The mower's main outer cover, nose to middle; it floats on sprung posts and stands in sun, rain and frost. Datum: ground under the rear axle, x to the tail. Points are mirrored in y.

Screwed to it from below, each with (x, y, top face): light strip (-414, 70, 211.4) and (-346, 156, 213.9), 2.9 mm screws; sensor band (-412, 112, 194.3) and (-336, 171, 197.3), wheel arches (-52, 176, 243) and (-18, 176, 243), 3.9 mm screws. Two ball sockets, 16 mm across, centre (-255, 105, 238), have ears 16.5 mm out at 45°, tops at 239.

It also holds a 10 x 5 magnet at (-222, 0), underside 248.5; a 104 x 1.2 badge at (-347, 0); and M3 rain electrodes at (-307, 156, 235) that must collect drops. Round each electrode lies the sensor's other pole, a ring 11.6 across, whose 3.2 x 0.4 tab goes down through the shell 6.8 behind the screw's centre. The rear cover takes over at x = 2, and the flanks end over the bumper, which rises to 125 there. Underneath, the chassis lid rises to 245 from x = -253 to -67, 83 to each side; in a bump the hood shifts by up to 10 in any level direction. Stay under 320 high. Bumps of 30 N pass through the sockets. 50,000 a year.

Years of sun on a visible surface point to ASA, moulded in white so that it stays cooler. The neighbours' screws come from below, so their bosses hang from the inside of a 3 mm skin.

Each fixing gets a boss that comes down to its neighbour's face: 8 mm for the 3.9 screws, 6.5 for the 2.9. All draw downward with the core. Their holes run up almost to the skin, so no boss is solid at its root. That alone doesn't prevent sink marks on the outside: with draft, the longest bosses have a wall of 3 mm there, as thick as the skin, where about 60% (1.8 mm) is usual. The magnet's stem has 3.2 mm there, and the sockets' collars 2.5 mm. Before the mould is made, each boss, stem and collar needs a groove round its root, 0.9 mm deep in the inside of the skin.

The ball sockets sit in round collars, so a bump goes into the collar's wall and the two ear screws only hold the socket in. Two cross ribs, 7 mm deep, at x = -195 and -50 stiffen the broad back.

On top, the badge's recess is about 105 mm wide and 1.3 deep, with a narrow drain groove running forward. Each rain electrode stands in a 13.2 mm dimple that holds a drop. Its floor is 4 mm thick for the screw. The slot for the ring's tab, 3.6 x 1.2 mm, goes right through it, so the glue that holds the ring must also fill the slot, or the drop runs out.

CAD program (CadQuery, mm):

```python
"""Top shell."""

import math
import cadquery as cq

SIDES = (-1, 1)  # left, right
DRAFT = 1.0
WALL = 3.0
SEAM = 0.4  # between two covers
GLUE_GAP = 0.2
BOSS = 8.0
PILOT = 3.0
SMALL_BOSS, SMALL_PILOT, SMALL_CLEAR = 6.5, 2.3, 3.2  # for thread-forming screws of 2.9
BACK = [
    (-480, 211, 100, 208, 8, 233, 178, 12, 242, 0),
    (-370, 237, 136, 228, 8, 233, 203, 12, 242, 40),
    (-290, 256, 160, 242, 12, 233, 219, 12, 242, 40),
    (-190, 283, 165, 264, 30, 232, 239, 18, 241, 50),
    (-100, 299, 165, 278, 34, 229, 255, 24, 240, 50),
    (0, 290, 168, 279, 32, 223, 262, 24, 236, 50),
    (100, 269, 166, 272, 30, 213, 254, 22, 228, 50),
    (240, 226, 150, 228, 28, 196, 214, 20, 212, 0),
]
OUTLINE = [
    (-461, 0, -457, 0, -456, 0, 214, -424, 0, 5, 90),
    (-454, 118, -450, 116, -449, 115, 214, -421, 96, 5, 16),
    (-242, 273, -241, 268, -240, 267, 221, -228, 236, 5, 20),
    (60, 290, 60, 285, 60, 284, 260, 60, 250, 5, 20),
    (207, 192, 202, 187, 176, 180, 241, 146, 165, 8, 36),
    (216, 0, 211, 0, 186, 0, 238, 152, 0, 8, 130),
]
FOOT_Z, KNEE_Z, CREST_RISE, FORM_TOP = 100, 195, 26, 330
SPLIT_X = 2  # seam between top shell and rear cover
LEDGE_Z = 125  # top of the bumper's flank
SHELL_EDGE = [(-480, 207, 0), (-294, 214, 12), (-226, LEDGE_Z, 0)]
BAND_EDGE = [(-480, 191, 0), (-300, 198, 30), (-240, LEDGE_Z, 0)]
STRIP_TUCK = 1.5  # the strip runs up behind the shell's edge
BEVEL_Y, BEVEL_ANGLE = (231.8, 237.5), 7.5  # the facet along the shell's edge on the flank: y of that edge at its head and foot
ARCH = [
    (-147, 58, -156, 58, -162, 244, 58, 0),
    (-141, 135, -151, 138, -158, 243, 140, 40),
    (-121, 190, -131, 197, -135, 239, 200, 30),
    (-72, 236, -78, 245, -80, 235, 248, 35),
    (5, 253, 6, 264, 6, 229, 267, 40),
    (82, 235, 89, 246, 91, 226, 250, 35),
    (132, 175, 150, 182, 157, 228, 184, 40),
    (134, 73, 153, 73, 161, 231, 73, 0),
]
ARCH_FACE = (253, -0.027, -0.03)  # y of its outer face over the axle at the lower edge, and its slopes along x and z
ARCH_INNER_Y = 186
BADGE_X, BADGE_D, BADGE_T = -347, 104, 1.2
DRAIN_END_X = -419  # the groove ahead of the badge
RAIN_AT, RAIN_D, RAIN_Z, RAIN_FLOOR_T = (-307, 156), 13.2, 235, 4
RAIN_TAB = (3.2, 6.2, 8)
BUMP_AT, BUMP_GAP, BIG_MAGNET = [(-222, 0), (130, 88)], 3.5, (10, 5)  # two magnets over the lid show a bump, wherever it turns the hood about; the second is in the rear cover
STRIP_TABS = [((-414, 70), 0), ((-346, 156), -54)]  # screw, and the way that the tab points
DECK_SCREWS = [(-412, 112), (-336, 171)]
ARCH_SCREW_X, ARCH_SCREW_Y, ARCH_SHELF_Z = (-52, -18, 24, 66), 176, 240
SHELL_RIBS = (-195, -50)
DECK_Z = 186  # top of the lid
CUTTER_HOOD = (-253, -67, 83, 245)  # raised part of the lid: x from, x to, half width, top
POSTS = [(-255, -105), (-255, 105), (80, -125), (80, 125)]
BALL_Z = 52
SOCKET_D = 16
SOCKET_H = 14
SOCKET_EAR, SOCKET_EAR_Z = 16.5, (-2, 1)  # its screws from the ball's centre
SOCKET_TURNS = dict(zip(POSTS, (45, -45, 0, 0)))  # the ears of the front ones stand askew, clear of the lid in a bump at a corner


def lean(height, draft=DRAFT):
    return height * math.tan(math.radians(draft))


def mirrored(points):
    """Each (x, y) on the left and on the right."""
    return [(x, s * y) for x, y in points for s in SIDES]


def around(r, count, start=0):
    return [(r * math.cos(a := math.radians(start + 360 * k / count)), r * math.sin(a)) for k in range(count)]


def flat_face(edges):
    return cq.Face.makeFromWires(cq.Wire.assembleEdges(edges))


def closed_solid(faces):
    return cq.Solid.makeSolid(cq.Shell.makeShell(faces))


def pad(x0, x1, y0, y1, root, tip, draft=DRAFT):
    """A drafted block that has this plan at its root and narrows to its tip."""
    slope = 2 * lean(abs(tip - root), draft)
    return (
        cq.Workplane("XY", origin=((x0 + x1) / 2, (y0 + y1) / 2, root))
        .rect(x1 - x0, y1 - y0)
        .workplane(offset=tip - root)
        .rect(x1 - x0 - slope, y1 - y0 - slope)
        .loft(ruled=True)
        .val()
    )


def rod(d, z0, z1, at=(0, 0)):
    return cq.Solid.makeCylinder(d / 2, abs(z1 - z0), cq.Vector(*at, min(z0, z1)))


def peg(d, root, tip, at=(0, 0), draft=DRAFT / 2 + 0.1):
    """A drafted boss or core pin, d across at its tip."""
    return cq.Solid.makeCone(d / 2 + lean(abs(tip - root), draft), d / 2, abs(tip - root), cq.Vector(*at, root), cq.Vector(0, 0, tip - root))


def pilot_hole(d, mouth, floor, at=(0, 0)):
    """A long cored hole for a thread-forming screw, d across a little way in."""
    return peg(d + 0.1 - 2 * lean(abs(floor - mouth), 0.5), mouth, floor, at, 0.5)


def spans(points, cuts, closed=False, merge=False):
    """A polygon with rounded corners as Bezier spans, each a list of (index, index, share) between two of its points. merge: roundings may meet."""
    count, out, ends = len(points), [], []
    for i in range(count if closed else count - 1):
        j = (i + 1) % count
        a, b, length = cuts[i], cuts[j], (points[j] - points[i]).Length
        meet = merge and a + b > 0.8 * length
        k = 1 / (a + b) if meet else min(1 / length, 0.8 / max(a + b, 1e-9))
        ends.append(((i, j, a * k), (i, j, 1 - b * k), meet))
    for i, (start, end, meet) in enumerate(ends):
        if cuts[i]:
            out.append([ends[i - 1][1], (i, i, 0), start])
        if not meet:
            out.append([start, end])
    return out


def weave(rows, cuts, blends, closed=False, lead=0):
    """The control net of a smooth skin through rows of points: cuts round the corners of each row, blends those from row to row.
    Gives the net and the index ranges of its patches along and across."""
    def join(parts):
        marks, ranges = [parts[0][0]], []
        for part in parts:
            ranges.append(range(len(marks) - 1, len(marks) + len(part) - 1))
            marks += part[1:]
        return marks, ranges

    rows, fine = [[cq.Vector(*p) for p in row] for row in rows], []
    for row, cut in zip(rows, cuts):
        marks, across = join(spans(row, cut))
        fine.append([row[i] + (row[j] - row[i]) * t for i, j, t in marks])
    marks, along = join(spans([row[lead] for row in rows], blends, closed, merge=True))
    return [[p + (q - p) * t for p, q in zip(fine[i], fine[j])] for i, j, t in marks], along, across


def inset(net, depth):
    """The net moved against its normals, mitred at the corners."""
    closed = (net[0][0] - net[-1][0]).Length < 1e-6

    def legs(line, k, loop=False):
        ends = [(k - 1, k), (k, k + 1)] if 0 < k < len(line) - 1 else [(-2, -1), (0, 1)] if loop else [(0, 1)] if k == 0 else [(-2, -1)]
        return [line[b] - line[a] for a, b in ends]

    def moved(i, j):
        normals = [u.cross(v).normalized() for u in legs([row[j] for row in net], i, closed) for v in legs(net[i], j)]
        mean = sum(normals, cq.Vector(0, 0, 0)).normalized()
        return net[i][j] - mean * (depth * len(normals) / sum(mean.dot(n) for n in normals))

    return [[moved(i, j) for j in range(len(net[0]))] for i in range(len(net))]


def curves(line, ranges):
    return [cq.Edge.makeBezier([line[i] for i in part]) for part in ranges]


def skin(lines, ranges, ring, steps=12):
    """The faces from line to line of a net; ring gives the closed loop of edges on a line."""
    faces = []
    for part in ranges:
        poles = [lines[i] for i in part]
        if len(poles) == 2:
            faces += [cq.Face.makeRuledSurface(a, b) for a, b in zip(ring(poles[0]), ring(poles[1]))]
            continue
        sections = []
        for t in [k / steps for k in range(steps + 1)]:
            line = [p * (1 - t) ** 2 + q * (2 * t * (1 - t)) + r * t**2 for p, q, r in zip(*poles)]
            sections.append(cq.Wire.assembleEdges(ring(line)))
        sides = cq.Solid.makeLoft(sections).Faces()[: len(ring(poles[0]))]  # without the loft's end caps
        faces += [face.copy() for face in sides]
    return faces


def both(half):
    """Stations of one side, preceded by their mirror images; half[0] lies on the centre line."""
    return [[(x, -y, z) for x, y, z in row] for row in half[:0:-1]] + list(half)


def twice(values):
    return list(values[:0:-1]) + list(values)


def back_form(depth=0, made={}):
    """The hood's back and flanks, depth under the outside; each is made once."""
    if depth in made:
        return made[depth]
    rows, cuts = [], []
    for x, apex, crease_y, crease_z, crease_r, y, z, shoulder_r, foot, _ in BACK:
        half = [(x, foot, FOOT_Z - 10), (x, y, z), (x, crease_y, crease_z)]
        rows.append([(x, -y, z) for x, y, z in half] + [(x, 0, apex)] + half[::-1])
        cuts.append([0, shoulder_r, crease_r, 95, crease_r, shoulder_r, 0])
    net, along, across = weave(rows, cuts, [row[-1] for row in BACK], lead=3)
    net = [[cq.Vector(p.x, q.y, q.z) if i in (0, len(net) - 1) else q for p, q in zip(a, b)] for i, (a, b) in enumerate(zip(net, inset(net, depth)))]
    for row in net:
        row[0], row[-1] = (cq.Vector(p.x, p.y, FOOT_Z - 10) for p in (row[0], row[-1]))

    def ring(row):
        return curves(row, across) + [cq.Edge.makeBezier([row[-1], row[0]])]

    caps = [flat_face(ring(net[k])) for k in (0, -1)]
    made[depth] = closed_solid(skin(net, along, ring) + caps)
    return made[depth]


def ends_form(depth):
    """The hood's nose and tail, depth under the outside."""
    half = [[(fx, fy, FOOT_Z), (kx, ky, KNEE_Z), (x, y, z), (cx, cy, z + CREST_RISE), (cx, cy, FORM_TOP)] for fx, fy, kx, ky, x, y, z, cx, cy, _, _ in OUTLINE]
    cuts = twice([[0, 20 if row[0] > 100 else 4, row[-2], 0, 0] for row in OUTLINE])
    net, along, across = weave(both(half)[1:], cuts[1:], twice([row[-1] for row in OUTLINE])[1:], closed=True, lead=2)
    net = [[cq.Vector(row[0].x, row[0].y, FOOT_Z - depth), *row[1:-1], cq.Vector(row[-1].x, row[-1].y, FORM_TOP)] for row in inset(net, -depth)]
    hoops = [list(line) for line in zip(*net)]

    def ring(hoop):
        return curves(hoop, along)

    return closed_solid(skin(hoops, across, ring) + [flat_face(ring(hoops[k])) for k in (0, -1)])


def hood_form(depth=0):
    return back_form(depth).intersect(ends_form(depth))


def hood_z(x, y, depth=WALL):
    """How high the hood's back is there, depth under its outside."""
    line = cq.Edge.makeLine(cq.Vector(x, y, 0), cq.Vector(x, y, FORM_TOP))
    return max(v.Z for v in line.intersect(back_form(depth)).Vertices())


def arch_net():
    def face(x, z):
        return x, ARCH_FACE[0] + ARCH_FACE[1] * x + ARCH_FACE[2] * (z - ARCH[0][1]), z

    rows = [[face(ix, iz), face(ox, oz), (x, y, z), (x, ARCH_INNER_Y + lean(z - ARCH_SHELF_Z), z)] for ix, iz, ox, oz, x, y, z, _ in ARCH]
    return weave(rows, [[0, 4, 0, 0]] * len(ARCH), [row[-1] for row in ARCH], lead=2)


def wheel_well(side, gap=SEAM):
    """What lies under an arch's roof, and so much beyond it."""
    net, along, _ = arch_net()
    line = [cq.Vector(row[-1].x, side * (ARCH_INNER_Y - 4), row[-1].z) for row in inset(net, gap)]
    face = flat_face(curves(line, along) + [cq.Edge.makeLine(line[0], line[-1])])
    return cq.Solid.extrudeLinear(face, cq.Vector(0, side * 100, 0))


def side_view(*corners):
    """An outline (x, z, rounding), drawn right across the mower."""
    points = [cq.Vector(x, -300, z) for x, z, _ in corners]
    edges = []
    for part in spans(points, [r for *_, r in corners], closed=True):
        marks = [points[i] + (points[j] - points[i]) * t for i, j, t in part]
        edges.append(cq.Edge.makeBezier(marks) if len(marks) == 3 else cq.Edge.makeLine(*marks))
    return cq.Solid.extrudeLinear(flat_face(edges), cq.Vector(0, 600, 0))


def under(edge, lift=0.0):
    """All that lies under and ahead of an edge of the nose."""
    (x0, z0, _), (x1, z1, r), (x2, z2, _) = edge
    x3, z3 = x2 + (x2 - x1) / 5, z2 + (z2 - z1) / 5
    return side_view((x0, z0 + lift, 0), (x1 + lift / 2, z1 + lift, r), (x3 + lift * 1.3, z3, 0), (x0, z3, 0))


def edge_z(edge, x):
    """The height of an edge of the nose, along its straight part."""
    (x0, z0, _), (x1, z1, _), _ = edge
    return z0 + (z1 - z0) * (x - x0) / (x1 - x0)


def strip_pad(x):
    """Underside and top of a screw's pad on a tab of the strip."""
    return edge_z(SHELL_EDGE, x) + STRIP_TUCK - 3.2, edge_z(SHELL_EDGE, x) + STRIP_TUCK + 0.4


def deck_pad(x):
    """Underside and top of a screw's pad on the band's deck."""
    return edge_z(BAND_EDGE, x) - WALL - 0.7, edge_z(BAND_EDGE, x) + 0.7


def hood_cover(bosses, posts, magnet, inside=()):
    """The hood's skin with hanging bosses (x, y, tip, diameter, pilot), the collars and bosses of two ball sockets, and the stem of a magnet (x, y, tip)."""
    mouth, floor = (DECK_Z + BALL_Z + z for z in (SOCKET_EAR_Z[1], SOCKET_H / 2))
    (*stem, end), (d, high) = magnet, BIG_MAGNET
    bosses = [*bosses, *[(x + u, y + v, mouth, BOSS, PILOT) for x, y in posts for u, v in around(SOCKET_EAR, 2, SOCKET_TURNS[x, y] - 90)]]
    pegs = [peg(size, hood_z(x, y) + 8, tip, (x, y)) for x, y, tip, size, _ in bosses] + [peg(SOCKET_D + 4, hood_z(*at) + 10, mouth, at) for at in posts]
    room = hood_form(WALL).cut(*pegs, peg(d + 4, hood_z(*stem) + 5, end, stem), *inside)
    holes = [pilot_hole(pilot, tip, hood_z(x, y) - 0.3, (x, y)) for x, y, tip, _, pilot in bosses]
    holes += [peg(d + GLUE_GAP, end, end + high, stem), peg(d - 2.6, end + high, FORM_TOP - 40, stem).intersect(back_form(WALL - 0.3))]
    for at in posts:
        holes += [peg(SOCKET_D, mouth, floor, at), peg(SOCKET_D - 1.6, mouth + 1, FORM_TOP - 40, at).intersect(back_form(WALL - 0.3))]
    return hood_form().cut(room).cut(*holes)


def bump_magnets():
    return [(*at, top + BUMP_GAP) for at, top in zip(BUMP_AT, (CUTTER_HOOD[3], DECK_Z))]


def shell_bevel(side):
    head, foot = (cq.Vector(x, side * y, z) for (x, z, _), y in zip(SHELL_EDGE[1:], BEVEL_Y))
    along = (foot - head) * 0.1
    across = cq.Vector(-along.z, 0, along.x).normalized() * 12 + cq.Vector(0, side * lean(12, BEVEL_ANGLE), 0)
    corners = [head - along - across * 0.5, foot + along - across * 0.5, foot + along + across, head - along + across]
    face = cq.Face.makeFromWires(cq.Wire.makePolygon(corners, close=True))
    return cq.Solid.extrudeLinear(face, cq.Vector(0, side * 10, 0))


def seam_x(z):
    return SPLIT_X + lean(z - 275)


def make_top_shell():
    bosses = [(x, y, strip_pad(x)[1], SMALL_BOSS, SMALL_PILOT) for x, y in mirrored([at for at, _ in STRIP_TABS])]
    bosses += [(x, y, deck_pad(x)[1], BOSS, PILOT) for x, y in mirrored(DECK_SCREWS)]
    bosses += [(x, y, ARCH_SHELF_Z + WALL, BOSS, PILOT) for x, y in mirrored([(x, ARCH_SCREW_Y) for x in ARCH_SCREW_X[:2]])]
    ribs = [pad(x - 1.2, x + 1.2, -150, 150, 295, 245, draft=0.6).cut(back_form(WALL + 7)) for x in SHELL_RIBS]
    seats = [peg(RAIN_D + 6, RAIN_Z + 10, RAIN_Z - RAIN_FLOOR_T, at) for at in mirrored([RAIN_AT])]
    width, reach, _ = RAIN_TAB

    shell = cq.Workplane(obj=hood_cover(bosses, POSTS[:2], bump_magnets()[0], ribs + seats))
    shell = shell.intersect(
        cq.Workplane(obj=side_view((-500, LEDGE_Z + SEAM, 0), (seam_x(LEDGE_Z), LEDGE_Z + SEAM, 0), (seam_x(FORM_TOP), FORM_TOP, 0), (-500, FORM_TOP, 0)))
    )
    shell = shell.cut(cq.Workplane(obj=under(SHELL_EDGE).cut(*[rod(BOSS + 2, 180, 230, at) for at in mirrored(DECK_SCREWS)])))
    for s in SIDES:
        shell = shell.cut(cq.Workplane(obj=wheel_well(s)))
    for s in SIDES:
        shell = shell.cut(cq.Workplane(obj=shell_bevel(s)))
    recess = peg(BADGE_D + 2 * SEAM, 260, 220, (BADGE_X, 0)).fuse(pad(DRAIN_END_X, BADGE_X, -0.9, 0.9, 245, 220, draft=0.6))
    shell = shell.cut(cq.Workplane(obj=recess.cut(back_form(BADGE_T + 0.1))))

    # dimples of the rain electrodes
    dimple = (
        cq.Workplane("XZ")
        .polyline([(0, RAIN_Z - 5), (SMALL_CLEAR / 2, RAIN_Z - 5), (SMALL_CLEAR / 2, RAIN_Z), (RAIN_D / 2, RAIN_Z), (RAIN_D / 2 + 2, RAIN_Z + 8), (0, RAIN_Z + 8)])
        .close()
        .revolve(360, (0, 0, 0), (0, 1, 0))
    )
    tab = cq.Workplane(obj=pad(reach, reach + 1.2, -width / 2 - 0.2, width / 2 + 0.2, RAIN_Z - 5, RAIN_Z + 8, draft=-0.6))  # for the ring's tab
    for x, y in mirrored([RAIN_AT]):
        shell = shell.cut(dimple.translate((x, y, 0))).cut(tab.translate((x, y, 0)))
    return shell


result = make_top_shell()
```
